- The moving rear part of a small aircraft's left tailplane, turning 20° up and down.
- Datum: the hinge line, on the upper surface. The hinge is a film glued to this part's top face, as far as 8 mm behind that line.
- It continues the tailplane's flat upper and lower faces, 9.7 mm apart at the hinge and 2 mm apart at the trailing edge, 54 mm behind it.
- Along the span there is room from 31 mm to 413 mm off the aircraft's centre line.
- The fixed tailplane ends in an upright wall, 1 mm ahead of the hinge line.
- A control horn, 2 mm thick, is glued in from below at 110 mm off centre. Its root lies 12 to 32 mm behind the hinge and goes in 6 mm at the front and 3 mm at the rear.
- Air load: 0.17 N m about the hinge.
- It should be light, as it sits far behind the balance point.
- 40 a year.

Lightness and flat faces point to solid wood: a wedge of cedar this size weighs about 40 g and needs no ribs or skins. It is routed from a board lying on its upper face, so hinge face and thickness come from one setting.

The surface is 380 mm long, from 32 to 412 mm off centre, which leaves a gap of 1 mm at each end. Its nose sits 1.3 mm behind the hinge line, measured along the top face.

Since the hinge is on top, only the lower front edge can foul the tailplane when the elevator goes down. The nose is square to the top face for 3 mm, then slopes back at 30° from that square. As the top face falls 6° toward the tail, this is 24° from the tailplane's upright wall, 4° more than the travel.

The horn's slot is 2.2 mm wide, for glue on both sides. Its floor runs parallel to the top face and leaves about 2 mm of wood, so the slot does not break through under the hinge side.

The part in FreeCAD (millimetres):

```python
"""Left elevator, lying on its upper face.

x runs from the hinge line toward the trailing edge, y outward from the inner end (32 off the aircraft's centre line), z from the upper face to the lower.
"""

import math
import FreeCAD as App
import Part
from FreeCAD import Vector

SEAM = 0.09  # added to the distance of each face from the chord plane
BOND = 0.1  # glue line, here under the horn's root
STAB_CHORD = 175
ELEVATOR_SPAN = (32, 412)
ELEVATOR_HINGE = 0.69
ELEVATOR_HORN_Y = 110
HINGE_GAP, NOSE_LAND, NOSE_BEVEL = 2, 3, 24
HINGE_T = 0.125
HORN_T, HORN_ROOT, HORN_DEPTH = 2, (-32, -12), 3
UPPER_SLOPE, LOWER_SLOPE, TAIL = 0.105, 0.035, 0.0055  # the straight rear part of the airfoil
Y, Z = Vector(0, 1, 0), Vector(0, 0, 1)


def upper(x):
    """A point of the upper skin: x forward from the leading edge, z up from the chord plane."""
    return Vector(x, 0, SEAM + STAB_CHORD * TAIL + UPPER_SLOPE * (STAB_CHORD + x))


def lower(x):
    return Vector(x, 0, -SEAM - STAB_CHORD * TAIL - LOWER_SLOPE * (STAB_CHORD + x))


hinge_x = -ELEVATOR_HINGE * STAB_CHORD
hinge = upper(hinge_x)
down = Vector(UPPER_SLOPE, 0, -1).normalize()
aft = Y.cross(down)


def own(p):
    """The point in the surface's own frame."""
    return Vector((p - hinge).dot(aft), 0, (p - hinge).dot(down))


# Corners of the control surface: the underside and the bevel
nose = hinge_x - HINGE_GAP / 2
land = upper(nose) - Z * NOSE_LAND
heel = own(lower(nose - (land.z - lower(nose).z) * math.tan(math.radians(NOSE_BEVEL))))
land = own(land)
tail = own(lower(-STAB_CHORD))
length = ELEVATOR_SPAN[1] - ELEVATOR_SPAN[0]

# Seen from below, in the surface's own frame
surface = Part.makeBox(tail.x - land.x, length, 30, Vector(land.x, 0, 0))
surface = surface.makeFillet(2, [e for e in surface.Edges if e.BoundBox.ZLength > 1])

# The underside and the bevel, both run out past the ends of the surface
front, rear = land * 2 - heel, tail * 2 - heel
waste = Part.Face(Part.makePolygon([front, heel, rear, Vector(rear.x, 0, 40), Vector(front.x, 0, 40), front]))
waste.translate(Vector(0, -1, 0))
surface = surface.cut(waste.extrude(Vector(0, length + 2, 0)))

# The horn's place is on the lower skin's plane, square under the hinge
up = Vector(LOWER_SLOPE, 0, 1).normalize()
ahead = Y.cross(up)
top = hinge + Z * (HINGE_T / 2 * math.hypot(1, UPPER_SLOPE))
horn = top - up * (top - lower(hinge_x)).dot(up)

# Slot for the horn's root
a = own(horn + ahead * HORN_ROOT[0] + up * HORN_DEPTH)
b = own(horn + ahead * HORN_ROOT[1] + up * (HORN_DEPTH + 3))
floor = min(a.z, b.z) - BOND
r = (HORN_T + 0.2) / 2
middle, half = (a.x + b.x) / 2, (abs(b.x - a.x) + 5) / 2
x1, x2 = middle - half + r, middle + half - r
y = ELEVATOR_HORN_Y - ELEVATOR_SPAN[0]
slot = Part.Wire([
    Part.LineSegment(Vector(x1, y - r, floor), Vector(x2, y - r, floor)).toShape(),
    Part.Arc(Vector(x2, y - r, floor), Vector(x2 + r, y, floor), Vector(x2, y + r, floor)).toShape(),
    Part.LineSegment(Vector(x2, y + r, floor), Vector(x1, y + r, floor)).toShape(),
    Part.Arc(Vector(x1, y + r, floor), Vector(x1 - r, y, floor), Vector(x1, y - r, floor)).toShape(),
])
surface = surface.cut(Part.Face(slot).extrude(Vector(0, 0, 30)))

result = surface
Part.show(result)
```
